The rotor of a two-pole series motor needs its iron. It turns at 16,700 rpm inside a stator 55 mm high with a bore of 51 mm, stamped from 0.5 mm sheet, and carries 1.15 mWb. It is bonded on an insulating sleeve 16 mm across, on the same axis. The winding has 24 coils of 15 turns for a commutator of 24 bars, and its wires are laid in from outside, over paper. The torque is 0.68 N m, and 1.06 N m when the drive's clutch slips. 2,000 are needed a year.

The flux in the iron reverses at 278 Hz, so the core must be laminated. Stamping the stator leaves a disc of 51 mm from each sheet; a core of 50 mm uses that disc and leaves an air gap of 0.5 mm. The sheets interlock in the die to a stack of 55 mm, as high as the stator.

Twelve slots take 24 coils, two starting in each. The slots widen from 4.4 to 9.5 mm outward, which keeps the teeth about 3 mm thick all the way, so no part of a tooth saturates much before the rest. Under the slots 5.95 mm of iron remains: 1.15 mWb / (2 x 5.95 x 55 mm²) = 1.76 T, high but usable.

The slot's corners are rounded by 1.2 mm, so that the paper folds without cutting. A mouth of 2.2 mm lets the wires in and leaves tooth tips to hold them. The bore is 16.1 mm, for the adhesive.

CAD program (build123d, mm):

```python
"""Armature core."""

from build123d import *

CUT = Mode.SUBTRACT
ARMATURE_D = 50
STACK_H = 55
SLOTS = 12
SLOT_FOOT, SLOT_TOP, SLOT_R, SLOT_MOUTH = (14, 2.2), (23.7, 4.75), 1.2, 2.2  # foot and top: radius, half width
SHAFT_SLEEVE_D = 16
CORE_BORE = SHAFT_SLEEVE_D + 0.1


def outline(plane, *corners):
    """A polygon of (u, v) or (u, v, corner radius)."""
    points = [c[:2] for c in corners]
    if sum(a[0] * b[1] - b[0] * a[1] for a, b in zip(points, points[1:] + points[:1])) < 0:
        points.reverse()
    with BuildSketch(plane) as sketch:
        Polygon(*points, align=None)
        for u, v, r in (c for c in corners if len(c) > 2):
            fillet(sketch.vertices().sort_by_distance((u, v, 0))[0], r)
    return sketch.sketch


def rounded(r, *corners):
    return [(*corner, r) for corner in corners]


def slot_corners():
    """Anticlockwise round the armature's slot on +x."""
    (foot, narrow), (top, wide) = SLOT_FOOT, SLOT_TOP
    return rounded(SLOT_R, (top, wide), (foot, narrow), (foot, -narrow), (top, -wide))


def armature_section(outside, hole):
    with BuildSketch() as section:
        Circle(outside / 2)
        Circle(hole / 2, mode=CUT)
        with PolarLocations(0, SLOTS):
            add(outline(Plane.XY, *slot_corners()), mode=CUT)
        with PolarLocations(ARMATURE_D / 2 - 1, SLOTS):
            Rectangle(4, SLOT_MOUTH, mode=CUT)
    return section.sketch


with BuildPart() as core:
    extrude(armature_section(ARMATURE_D, CORE_BORE), STACK_H)

result = core.part
```
